The turning piece at the left shoulder hinge of an arm support (500 a year) passes 11 N m from a pull link to a telescopic lever, which also twists it with 5 N m. With x, z in mm from the hinge axis and z along the lever, it turns on an 8 mm pin in two bushes, 10 mm outside with 1 mm flanges, between cheeks 11.8 mm apart; a 4 mm link pulls with up to 560 N on a 6 mm pin at (−21.8, −23.4), and a bumper there returns blows of 4 kN. The lever is a tube, 17 x 10 mm inside, centred on x = −18, that starts at z = 28, slides out 54 mm and carries a 3 mm cross pin, first at z = 95.5, while a 7.3 mm sprung button at z = 89 faces rearward; at the lower end of travel a 5 mm stop pin stands at (0, 23), and a lock bolt of 7.9 mm with a 4 mm waist at (6.4, 15.2).

One plate of 7075, 9.6 mm thick, does everything: with both flanges it measures 11.6 mm in the 11.8 mm gap. It is milled in two set-ups and then slotted on its edge.

The tang is 16.6 mm wide, which leaves 0.2 mm a side in the tube, and ends at z = 155, so 73 mm stay engaged at full length. A 57.4 mm slot lets the cross pin travel and stops it at both ends. Below the button the tang is solid. A pocket of 70 x 10 mm, 7.6 mm deep, would save 14 g and stand normal use: there 11 N m gives 30 MPa, and the twist about 70. The blow is too much for it, though: 4 kN at 32 mm from the hinge make 128 N m, or 350 MPa, and since the cuff's mass lies some 35 mm in front of the lever, also about 20 N m of twist, or 280 MPa of shear. Together that is about 600 MPa, and 7075-T6 yields at about 500. The solid tang sees about 300 MPa there.

The hub's rim, 14.2 mm in radius, doubles as the lock's gate. It clears the bolt's waist by 0.3 mm but blocks the thick part, until the one notch comes round at the bottom of the travel. Beside it a lug meets the stop pin.

At the crank a 4.4 mm slot takes the link and leaves two cheeks of 2.6 mm, so the pin is held on both sides.

The part in build123d (millimetres):

```python
"""Rocker left."""

import math
from build123d import *

DOWN = (Align.CENTER, Align.CENTER, Align.MAX)
LEVER_LEAN, LEVER_OFFSET, SHOULDER_SWING = 13, 18, 154  # arm elevation from 167 down to 13 degrees; below 16 the crank is past centre, and the lever waits there to be locked
CRANK, CRANK_ANGLE, CRANK_BOSS = 32, 56, 10
ROCKER_T, HUB_R, TANG_W, TANG_END = 9.6, 14.2, 16.6, 155
LINK_SLOT = 4.4
LINK_PIN = 6
SLOT_FLOOR = 7.3
SLOT_SLANT = 11
STOP_D = 5
STOP_LUG = 24.5
LOCK_AT = 16.5
LOCK_ANGLE = 190
BOLT_NOTCH = 8.3
LEVER_FOOT = 28
BUTTON_AT = 89
SIZE_PITCH = 18
SIZES = 4
BUTTON_BORE = 7.5
BUTTON_DEEP = 8.4
KEEP_AT, KEEP_SLOT_W = 95.5, 5.2  # the pin across the lever that keeps it on its tang, and the tang's slot for it
SMALL_PIN = 3
BUSH_8 = (8, 10, 5.5, 15)


def sin(degrees):
    return math.sin(math.radians(degrees))


def cos(degrees):
    return math.cos(math.radians(degrees))


SIZE_TRAVEL = (SIZES - 1) * SIZE_PITCH


def turned_2d(x, z, angle):
    """The point x, z turned about y, so that +z leans toward +x."""
    return x * cos(angle) + z * sin(angle), z * cos(angle) - x * sin(angle)


LOCK_XZ = turned_2d(0, LOCK_AT, LOCK_ANGLE)
CRANK_XZ = turned_2d(0, -CRANK, CRANK_ANGLE - LEVER_LEAN)  # in the rocker
NOTCH_XZ = turned_2d(*LOCK_XZ, -LEVER_LEAN - SHOULDER_SWING)


def outline(corners):
    """A face on XY through corners (x, y, radius)."""
    with BuildSketch(mode=Mode.PRIVATE) as sketch:
        with BuildLine():
            Polyline(*[c[:2] for c in corners], close=True)
        make_face()
        for x, y, radius in corners:
            if radius:
                fillet(sketch.vertices().sort_by_distance((x, y, 0))[0], radius)
    face = sketch.sketch.face()
    return face if face.normal_at().Z > 0 else -face


def bore(at, way, d, depth):
    """Cuts a flat-bottomed hole into the part that is being built."""
    add(Solid.make_cylinder(d / 2, depth, Plane(at, z_dir=way)), mode=Mode.SUBTRACT)


def rocker_profile():
    """Tang, hub, crank and the lug for the lower stop, in x, z from the hinge. The hub's rim keeps the lock's bolt out until its notch comes round."""
    inner, outer, lug = -LEVER_OFFSET - TANG_W / 2, -LEVER_OFFSET + TANG_W / 2, -STOP_D / 2
    back, flank = CRANK_XZ[0] - CRANK_BOSS, [turned_2d(2, -r, CRANK_ANGLE - LEVER_LEAN) for r in (CRANK, 0, CRANK - CRANK_BOSS, HUB_R)]
    with BuildSketch() as rocker:
        add(outline([(lug, 0, 0), (lug, STOP_LUG, 1), (outer, STOP_LUG, 3.2), (outer, TANG_END - 3, 3), (outer - 1, TANG_END, 1), (inner + 1, TANG_END, 1),
                     (inner, TANG_END - 3, 3), (inner, LEVER_FOOT - 1, 0), (back, LEVER_FOOT - 16, 10), (back, CRANK_XZ[1], 0), (*flank[0], 0), (*flank[1], 0)]))
        Circle(HUB_R)
        with Locations(CRANK_XZ):
            Circle(CRANK_BOSS)
        fillet([rocker.vertices().sort_by_distance((*corner, 0))[0] for corner in (*flank[2:], (lug, HUB_R))], 3.2)
        with Locations(NOTCH_XZ):
            Circle(BOLT_NOTCH / 2, mode=Mode.SUBTRACT)
    return rocker.sketch


CRANK_SLOT = Pos(CRANK_XZ[0], 0, CRANK_XZ[1]) * Rot(0, -SLOT_SLANT, 0) * Pos(0, 0, SLOT_FLOOR)  # the floor of the slot for the link
ROCKER_BORES = [(0, 0, BUSH_8[1]), (*CRANK_XZ, LINK_PIN)]
WEB_HOLE = (-LEVER_OFFSET, -2, 15)  # x, z, diameter; for lightness
KEEP_SLOT = (KEEP_AT + SIZE_TRAVEL / 2, SIZE_TRAVEL + SMALL_PIN + 0.4, KEEP_SLOT_W)  # middle, length, width


def make_rocker_right():
    """The tang has no pocket for lightness, since it takes the blow on the bumper."""
    with BuildPart() as rocker:
        extrude(Plane.XZ * rocker_profile(), amount=ROCKER_T / 2, both=True)
        with Locations(CRANK_SLOT):
            Box(2 * (CRANK + HUB_R), LINK_SLOT, 3 * CRANK_BOSS, align=DOWN, mode=Mode.SUBTRACT)
        for x, z, d in (*ROCKER_BORES, WEB_HOLE):
            bore((x, -ROCKER_T, z), (0, 1, 0), d, 2 * ROCKER_T)
        bore((-LEVER_OFFSET, -ROCKER_T / 2, BUTTON_AT), (0, 1, 0), BUTTON_BORE, BUTTON_DEEP)
        with BuildSketch(Plane.YZ.offset(-LEVER_OFFSET)):
            with Locations((0, KEEP_SLOT[0])):
                SlotOverall(*KEEP_SLOT[1:], rotation=90)
        extrude(amount=TANG_W, both=True, mode=Mode.SUBTRACT)
    return rocker.part


part = make_rocker_right()

result = mirror(part, about=Plane.XZ, mode=Mode.PRIVATE)
```
